This closes the underside of a 500 mm long busway housing and hangs it up. Take x across and y along from the centre, z = 0 on the face against the housing's two side channels, positive outward.

The channels' flat flanges reach x ±40 and must be able to slide on this face before they are fixed. They are held by 5 mm countersunk rivets, heads 8.8 and flush outside, at x ±30, y 0 and ±210. A block 118 wide and 20 high slides in from each end onto the outer face, held by M6 bolts at x ±50, y ±237.5. Hangers take a width of 125, bear on edges 4 wide standing 23 beyond the outer face, and use M8 bolts at x ±50, y ±181.5 with some adjustment along y.

Weight carried in service is about 21 kg. The housing must also bear 900 N set on its top, which passes through this cover to the hangers. In a short circuit a middle rivet pulls sideways with 1.7 kN. Damp, dusty halls; 3,000 a year.

The section is constant along 500 mm and all the detail is holes, so I extrude it in 6063-T6, saw it, mill the holes and powder coat it, with the end blocks' seats and the rivet holes and countersinks masked, so that the rivets earth the cover to the channels, and the cover earths the blocks.

The floor is 3 thick and flat, which lets the flanges slide. A rail along each edge makes up the 125 width and stands 23 beyond the floor. A bead inside its tip thickens the edge to the 4 mm the hangers want. The bead starts 20.5 above the floor, so the 20 high block still slides in under it, and the rails are 119 apart for its 118.

Rivet holes are 5 with a 90° countersink to 8.8. Hole and countersink together offer about 18.6 mm² to the rivet, so 1.7 kN gives 91 MPa. The block bolts get 6.6 holes. The hanger holes are slots of 9 x 13, long along y, which gives an M8 bolt 5 mm of travel.

CAD program (OpenSCAD, mm):

```openscad
// Bottom cover.

$fn = 96;

WIDTH = 125;
HOUSING_L = 500;
WALL = 3;
END_Y = HOUSING_L / 2;
RAIL_H = 31;
RAIL_RISE = 23;  // beyond the floor
BEAD_W = 4;
BEAD_H = 2.5;
TIP_R = 1;
ROOT_R = 0.4;
SLOT_W = 9;  // clearance for the hangers' M8 bolts
SLOT_L = 13;
SLOT_X = 50;
SLOT_Y = 181.5;
RIVET_HOLE = 5;
RIVET_HEAD = 8.8;
RIVET_X = 30;
RIVET_PITCH = 210;
RIVET_COUNT = 3;
BLOCK_L = 25;
BLOCK_Y = END_Y - BLOCK_L / 2;
BOLT_X = 50;
BOLT_HOLE = 6.6;
eps = 0.01;

// A circle of radius r at a given place.
module dot(u, v, r) {
    translate([u, v]) circle(r);
}

// The right-hand rail with the bead inside its tip.
module rail() {
    outer = WIDTH / 2;
    inner = outer - WALL;
    top = WALL + RAIL_RISE;
    bottom = top - RAIL_H;

    hull() {
        dot(inner + TIP_R, bottom + TIP_R, TIP_R);
        dot(outer - TIP_R, bottom + TIP_R, TIP_R);
        dot(outer - TIP_R, top - TIP_R, TIP_R);
        translate([inner, top - TIP_R]) square(TIP_R);
    }
    hull() {
        dot(outer - BEAD_W + TIP_R, top - TIP_R, TIP_R);
        dot(outer - BEAD_W + ROOT_R, top - BEAD_H + ROOT_R, ROOT_R);
        translate([inner, top - BEAD_H]) square([TIP_R, BEAD_H]);
    }
}

// The floor stands on the face that meets the flanges; each rail has a bead inside its tip.
module cover_section() {
    // fillets the inner corners
    offset(r = -ROOT_R) offset(delta = ROOT_R) {
        translate([-(WIDTH - WALL) / 2, 0]) square([WIDTH - WALL, WALL]);
        rail();
        mirror([1, 0]) rail();
    }
}

module slot() {
    translate([0, 0, -eps])
        linear_extrude(WALL + 2 * eps)
            hull()
                for (y = [-1, 1])
                    translate([0, y * (SLOT_L - SLOT_W) / 2]) circle(d = SLOT_W);
}

// A through hole with a 90 degree countersink in the floor's outer face.
module rivet_hole() {
    sink = (RIVET_HEAD - RIVET_HOLE) / 2;
    translate([0, 0, -eps]) cylinder(d = RIVET_HOLE, h = WALL + 2 * eps);
    translate([0, 0, WALL - sink])
        cylinder(r1 = RIVET_HOLE / 2, r2 = RIVET_HEAD / 2 + eps, h = sink + eps);
}

difference() {
    rotate([90, 0, 0])
        linear_extrude(2 * END_Y, center = true)
            cover_section();

    for (x = [-1, 1]) {
        for (y = [-1, 1]) {
            translate([x * SLOT_X, y * SLOT_Y, 0]) slot();
            translate([x * BOLT_X, y * BLOCK_Y, -eps])
                cylinder(d = BOLT_HOLE, h = WALL + 2 * eps);
        }
        for (i = [0 : RIVET_COUNT - 1])
            translate([x * RIVET_X, (i - (RIVET_COUNT - 1) / 2) * RIVET_PITCH, 0])
                rivet_hole();
    }
}
```
